Dirty-water tank under a scrubber's seat; 400 a year. Datum: floor (z), centreline (x, left positive), tank's rear face (y, ahead positive); mm.

- 40 L below a level switch (hole 22, rear, x -95, z 450). Vacuum to 10 kPa.
- Stands behind a wall at y 498, between walls 386 apart there and 412 at y 0. Shoulders rest at z 450 ahead of y 520, then on a slope to z 625 at y 0.
- Batteries: to z 372, behind y 207; cables over them to z 384. Cables: right of x -158, to z 70, rising behind y 321.
- Below: M8 at x ±115, y 395; drain 38 at x 155, y 247.
- Rear pipe seals 50: x -52, z 604; x 80, z 546; x -68, z 730. M5: x ±160, z 735.
- Seat at z 502: 1.1 kN on buffers at x ±140, y 209 and 495; hinge M5 at x ±76 and ±104, y 595.
- Strap catches: M5, flanks, y 26, z 644.
- Hand openings: 190 x 170 under the seat, 200 x 100 behind the backrest. The rear one's hatch is held by M5 at x ±137, z 585.

Vacuum decides the shape. At 10 kPa, a flat piece of wall 300 mm square is pushed in with 900 N, and HDPE creeps. I rotomould the tank with 6 mm walls and break up the flat ones with grooves 22 mm deep: two each in the front and rear of the sump, and three in the back wall.

The body is a narrow sump on the floor, which steps up over the batteries to z 392. Its right side is cut back for the cables. Above, it widens on to the shoulders and forms a well for the seat, with 4 degrees of draft.

The opening under the seat is 208 x 182 mm. It lies in a collar sunk by 28 mm, which stiffens the rim so that a gasket around it stays flat. A second window of 224 x 110 mm is routed behind the backrest. Two 20 mm holes above it take rods that prop this wall on the back wall.

Threads are welded-in bosses, in drilled holes of 24 and 14 mm.

The part in build123d (millimetres):

```python
"""Recovery tank.

Here the tank's foot is at z 280 and its rear face at y 985, and y runs to the rear:
the brief's z is this z less 280, and its y is 985 less this y.
"""

import functools
import math
from build123d import *

CUT, KEEP = Mode.SUBTRACT, Mode.INTERSECT
UP = (0, 0, 1)
DOWN = (0, 0, -1)
BACK = (0, 1, 0)
LEFT = (1, 0, 0)
RIGHT = (-1, 0, 0)
SIDES = (-1, 1)


def sin(degrees):
    return math.sin(math.radians(degrees))


def cos(degrees):
    return math.cos(math.radians(degrees))


def tan(degrees):
    return math.tan(math.radians(degrees))


def level(z):
    """Sketch plane for (x, y); it faces up."""
    return Plane.XY.offset(z)


def front(y):
    """Sketch plane for (x, z); it faces ahead."""
    return Plane.XZ.offset(-y)


def flank(s, x):
    """A plane that looks outward on side s; its u is s times y."""
    return Plane((s * x, 0, 0), x_dir=(0, s, 0), z_dir=(s, 0, 0))


def under(z):
    """A plane that looks down; its u is -x."""
    return Plane((0, 0, z), x_dir=RIGHT, z_dir=DOWN)


def back(y):
    """A plane that looks to the rear; its u is -x."""
    return Plane((0, y, 0), x_dir=RIGHT, z_dir=BACK)


def sided(s, spots):
    return [(s * y, z) for y, z in spots]


def flipped(*spots):
    return [(-u, v) for u, v in spots]


def both(*half):
    """Corners or spots of the left half, followed by their mirror images."""
    return [*half, *((-c[0], *c[1:]) for c in reversed(half) if c[0])]


def outline(*corners):
    """A face with these corners, each (u, v) or (u, v, radius)."""
    points, stops, edges = [Vector(c[0], c[1]) for c in corners], [], []
    for before, here, after, corner in zip(points[-1:] + points, points, points[1:] + points[:1], corners):
        if len(corner) < 3 or not corner[2]:
            stops.append([here])
            continue
        a, b = (before - here).normalized(), (after - here).normalized()
        half = a.get_angle(b) / 2
        leg, sag = corner[2] / tan(half), corner[2] / sin(half) - corner[2]
        stops.append([here + a * leg, here + (a + b).normalized() * sag, here + b * leg])
    for stop, following in zip(stops, stops[1:] + stops[:1]):
        if len(stop) == 3:
            edges.append(Edge.make_three_point_arc(*stop))
        if (following[0] - stop[-1]).length > 1e-6:
            edges.append(Edge.make_line(stop[-1], following[0]))
    face = Face(Wire(edges))
    return face if face.normal_at().Z > 0 else -face


def patch(u0, u1, v0, v1, radius=0):
    return outline((u0, v0, radius), (u1, v0, radius), (u1, v1, radius), (u0, v1, radius))


def discs(diameter, *spots):
    return Sketch([Face(Wire.make_circle(diameter / 2, Plane((u, v, 0)))) for u, v in spots or [(0, 0)]])


def about(at, spots):
    return [(at[0] + u, at[1] + v) for u, v in spots]


def creases(part):
    """The edges at which two faces meet at an angle."""
    faces = {}
    for face in part.faces():
        for edge in face.edges():
            faces.setdefault(edge, []).append(face)
    return [e for e, f in faces.items() if len(f) == 2 and f[0].normal_at(e @ 0.5).get_angle(f[1].normal_at(e @ 0.5)) > 1]


@functools.cache
def room(skin, wall):
    """What lies inside an even wall under what the function skin gives."""
    return skin().solid().offset_3d([], -wall, kind=Kind.INTERSECTION)


BOSSES = {5: (14, 22, 3, 10), 8: (24, 36, 4, 16)}  # flanged spin-weld bosses by their thread: hole, flange, its height, depth of thread
HALF_WIDTH = 275
FLOOR_Z = 280
TANK_FRONT = 350
STRAP_TO = (945, 926)
TANK_HALF = 270
TANK_TOP = 730
TANK_CORNER = 70
TANK_BOW = 22
TANK_CROWN = 900
BAY_HALF = 193
BAY_FRONT = 487
BAY_DRAFT = 1.5
STEP_Y = 985
REAR_Y = 1140
CHEEK_FOOT = 465
CHEEK_TOP = 905
SUMP_INSERTS = both((115, 590))
RECOVERY_WALL, RECOVERY_HALF, RECOVERY_EDGE, ARMREST_Z, TOWER_Z = 6, 273, 10, 803, 1072
SHOULDER, TOWER_HALF = 950, 180
WELL_HALF, WELL_Z, WELL_BACK, WELL_DRAFT, SUMP_HALF, SUMP_REAR, SUMP_Z = 172, 782, 841, 4, 158, 775, 672
SUMP_FRONT, SUMP_WAIST, TUNNEL_Z, BELLY_GAP = BAY_FRONT + 8, 664, 350, 5
SUMP_RIBS, BACK_RIBS, RIB_W, RIB_DEPTH, RIB_TOP = (-60, 60), (-150, 14, 150), 26, 22, 975  # stiffen the flat walls against the vacuum
MOUTH = (-122, 122, 524, 742)
COLLAR_DEPTH, COLLAR_DRAFT, COLLAR_LEDGE = 28, 5, 18  # the mouth is sunk in a collar, which keeps the gasket's seat flat
LID_Y = (420, 797)
HINGE_XS = (-90, 90)
HINGE_AT = (LID_Y[0] - 8, WELL_Z + 10)
HINGE_SCREWS = both((14, -22))
BACKREST = Plane((0, WELL_BACK, WELL_Z), x_dir=LEFT, z_dir=(0, -cos(WELL_DRAFT), sin(WELL_DRAFT)))
HATCH_WINDOW = (-112, 112, 28, 138)
HATCH_KNOBS = both((137, 83))
STRUTS = both((56, 175))
STRUT_D = 20
DRAIN_AT = (155, 738)
INLET_AT = (-52, 884)
VACUUM_PORT = (80, 826)
RELIEF_AT = (-68, 1010)
HIGH_LEVEL_AT = (-95, 730)
HOOD_STAYS = both((160, 1015))


def tank_plan(half, proud=0):
    """The left half of the tank's bowed front, seen from above."""
    return [(0, TANK_FRONT - proud, TANK_CROWN), (half, TANK_FRONT + TANK_BOW - proud, TANK_CORNER)]


def bay_half(y):
    return BAY_HALF + (y - BAY_FRONT) * tan(BAY_DRAFT)


def rib(x, y, way):
    """The section of a groove in the wall at y; way is the side on which the tank lies."""
    return outline(*((x + s * (RIB_W / 2 + (RIB_DEPTH - deep) * tan(20)), y + way * deep) for s, deep in ((-1, -1), (-1, RIB_DEPTH), (1, RIB_DEPTH), (1, -1))))


def pocket(x0, x1, y0, y1, floor, top, draft, radius):
    """What a core leaves, which widens from its floor by the draft."""
    lean = (top - floor) * tan(draft)
    with BuildPart() as core:
        extrude(Plane.XZ * outline((x0, floor), (x1, floor), (x1 + lean, top), (x0 - lean, top)), amount=REAR_Y, both=True)
        extrude(Plane.YZ * outline((y0, floor), (y1, floor), (y1 + lean, top), (y0 - lean, top)), amount=HALF_WIDTH, both=True, mode=KEEP)
        fillet([e for e in core.edges() if floor + 1 < e.center().Z < top - 1], radius)
    return core.part


@functools.cache
def recovery_skin():
    with BuildPart() as belly:  # stands on the floor between the walls, and reaches back over the batteries
        extrude(Plane.YZ * outline((SUMP_FRONT, FLOOR_Z), (SUMP_REAR, FLOOR_Z), (SUMP_REAR, SUMP_Z), (STEP_Y, SUMP_Z), (STEP_Y, CHEEK_TOP + 20), (SUMP_FRONT, TANK_TOP + 30)), amount=TANK_HALF, both=True)
        extrude(level(FLOOR_Z) * outline(*both(*((bay_half(y) - BELLY_GAP, y) for y in (BAY_FRONT, REAR_Y)))), amount=TOWER_Z, mode=KEEP)
        extrude(level(FLOOR_Z) * patch(-TANK_HALF, -SUMP_HALF, SUMP_WAIST, STEP_Y), amount=SUMP_Z - FLOOR_Z, mode=CUT)  # the harness rises here
        extrude(level(FLOOR_Z) * patch(-TANK_HALF, -SUMP_HALF, BAY_FRONT, SUMP_WAIST), amount=TUNNEL_Z - FLOOR_Z, mode=CUT)  # and runs over the floor here
        for x in SUMP_RIBS:
            extrude(level(FLOOR_Z) * rib(x, SUMP_FRONT, 1), amount=SHOULDER - FLOOR_Z, dir=UP, mode=CUT)
            extrude(level(FLOOR_Z) * rib(x, SUMP_REAR, -1), amount=SUMP_Z - FLOOR_Z, dir=UP, mode=CUT)
    with BuildPart() as skin:
        extrude(level(TANK_TOP) * outline(*both(*tank_plan(RECOVERY_HALF, 3), (RECOVERY_HALF, STEP_Y))), amount=TOWER_Z - TANK_TOP)
        extrude(Plane.YZ * outline((0, TANK_TOP), (CHEEK_FOOT, TANK_TOP, 50), (STEP_Y, CHEEK_TOP), (STEP_Y, TOWER_Z), (892, TOWER_Z), (876, 1000), (775, 992, 60), (605, ARMREST_Z, 70), (0, ARMREST_Z)),
                amount=HALF_WIDTH, both=True, mode=KEEP)
        extrude(front(STEP_Y) * outline(*both((RECOVERY_HALF, TANK_TOP), (RECOVERY_HALF, SHOULDER, 40), (TOWER_HALF, TOWER_Z, 40))), amount=STEP_Y, mode=KEEP)
        add(belly)
        add(pocket(-WELL_HALF, WELL_HALF, 0, WELL_BACK, WELL_Z, TOWER_Z, WELL_DRAFT, 24), mode=CUT)
        lean = COLLAR_DEPTH * tan(COLLAR_DRAFT)
        add(pocket(*(edge - s * lean for edge, s in zip(MOUTH, SIDES * 2)), WELL_Z - COLLAR_DEPTH, WELL_Z + 1, COLLAR_DRAFT, 30), mode=CUT)
        for x in BACK_RIBS:
            extrude(level(SUMP_Z) * rib(x, STEP_Y, -1), amount=RIB_TOP - SUMP_Z, dir=UP, mode=CUT)
        fillet(creases(skin.part), RECOVERY_EDGE)
    return skin.part


DRAIN_D = 38
LEVEL_HOLE = 22
SEAL_HOLE = 50
CATCH_SCREW = (STRAP_TO[0] + 14, STRAP_TO[1] - 2)
SMALL_BOSS, BIG_BOSS = BOSSES[5][0], BOSSES[8][0]
RECOVERY_HOLES = [(under(FLOOR_Z), BIG_BOSS, flipped(*SUMP_INSERTS)), (under(FLOOR_Z), DRAIN_D, flipped(DRAIN_AT)),
                  (back(STEP_Y), SEAL_HOLE, flipped(INLET_AT, VACUUM_PORT, RELIEF_AT)), (back(STEP_Y), LEVEL_HOLE, flipped(HIGH_LEVEL_AT)), (back(STEP_Y), SMALL_BOSS, HOOD_STAYS),
                  (level(WELL_Z), SMALL_BOSS, [at for x in HINGE_XS for at in about((x, HINGE_AT[0]), HINGE_SCREWS)]), (BACKREST, SMALL_BOSS, HATCH_KNOBS), (BACKREST, STRUT_D, STRUTS),
                  *((flank(s, RECOVERY_HALF), SMALL_BOSS, sided(s, [CATCH_SCREW])) for s in SIDES)]


def tank_mouth():
    return patch(*(edge - s * COLLAR_LEDGE for edge, s in zip(MOUTH, SIDES * 2)), 15)


def hatch_window(gap=0):
    return patch(*(edge + s * gap for edge, s in zip(HATCH_WINDOW, SIDES * 2)), 12 + gap)


with BuildPart() as tank:
    add(recovery_skin())
    add(room(recovery_skin, RECOVERY_WALL), mode=CUT)
    extrude(level(WELL_Z - COLLAR_DEPTH) * tank_mouth(), amount=-RECOVERY_WALL, mode=CUT)
    extrude(BACKREST * hatch_window(), amount=-RECOVERY_WALL, mode=CUT)
    for plane, diameter, spots in RECOVERY_HOLES:
        extrude(plane * discs(diameter, *spots), amount=-RECOVERY_WALL, mode=CUT)

result = tank.part
```
